- Sliding floor of a vertical tube: holds one 4 kg carrier, then draws back to drop it.
- Datum: tube axis; +y is the closing direction. Tube bore 105.4 mm.
- Two grooved guides run along y, 114 mm apart between faces and 120.5 between groove floors. The grooves are 3.3 mm high.
- A crank centred at (-44, -124) moves it 120 mm. Its 13 mm roller, on a 60 mm radius, swings from x = -44 to +16 and back and must drive the blade both ways. Shut, the roller is at y = -64.
- The cavity runs from y = -197 to 63.
- Sensors above (49, 55) and (49, -191) must see it shut and open.
- A rubber lip round the bore bears on its top, 0.4 mm below that face when unloaded. The closing edge must pass under it.
- Carriers land with up to 6 J. In a fault, 315 N stands on it.
- 280 a year.

The landing decides the material. Across a 114 mm span, 6 J stresses a 3 mm plate to about 550 MPa, an estimate to be tested. Annealed stainless yields near 210 MPa and would stay bent, so the blade is laser cut from spring-hard 301. The fault load of 315 N is mild by comparison, about 50 MPa.

It is 120 mm wide, with 0.25 mm of play in each groove, and runs from y = -76 to 62. Open, its front edge stands at -58 and clears the bore by 5 mm. Its rear edge is then at -196, past the sensor and 1 mm short of the wall.

The roller works in a cross slot 13.25 mm wide and 75 mm long, which covers its whole sideways swing with about 1 mm to spare at each end.

The closing edge is ground at 23° to 0.5 mm, so it passes 2.1 mm under the lip and lifts it gently. All edges are broken.

The model, in OpenSCAD:

```openscad
// Blade. Spring-hard: a carrier lands on it with 6 J at most, which is about 550 MPa.
// Its nose passes 2.1 under the unloaded rubber lip.

$fn = 96;
eps = 0.01;

BLADE_HALF = 60;
BLADE_FRONT = -76;
BLADE_REAR = 62;
BLADE_T = 3;
BLADE_NOSE = 0.5;   // thickness left at the leading edge
BLADE_BEVEL = 23;   // angle of its bevel
BLADE_CORNER = 5;
CRANK_AT = [-44, -124];
CRANK_R = 60;
ROLLER_D = 13;
ROLLER_PLAY = 0.25;

module rounded_rectangle(size, r) {
    offset(r = r)
        square([size[0] - 2 * r, size[1] - 2 * r], center = true);
}

module slot(length, d) {
    hull()
        for (x = [-length / 2, length / 2])
            translate([x, 0])
                circle(d = d);
}

bevel_l = (BLADE_T - BLADE_NOSE) / tan(BLADE_BEVEL);

module bevel() {
    translate([-BLADE_HALF - eps, 0, 0])
        rotate([90, 0, 90])
            linear_extrude(2 * BLADE_HALF + 2 * eps)
                polygon([
                    [BLADE_REAR - bevel_l - eps / tan(BLADE_BEVEL), BLADE_T + eps],
                    [BLADE_REAR + eps, BLADE_NOSE - eps * tan(BLADE_BEVEL)],
                    [BLADE_REAR + eps, BLADE_T + eps]
                ]);
}

module blade() {
    difference() {
        linear_extrude(BLADE_T)
            difference() {
                translate([0, (BLADE_FRONT + BLADE_REAR) / 2])
                    rounded_rectangle([2 * BLADE_HALF, BLADE_REAR - BLADE_FRONT], BLADE_CORNER);
                translate([CRANK_AT[0] + CRANK_R / 2, CRANK_AT[1] + CRANK_R])
                    slot(CRANK_R + 2, ROLLER_D + ROLLER_PLAY);
            }
        bevel();
    }
}

blade();
```
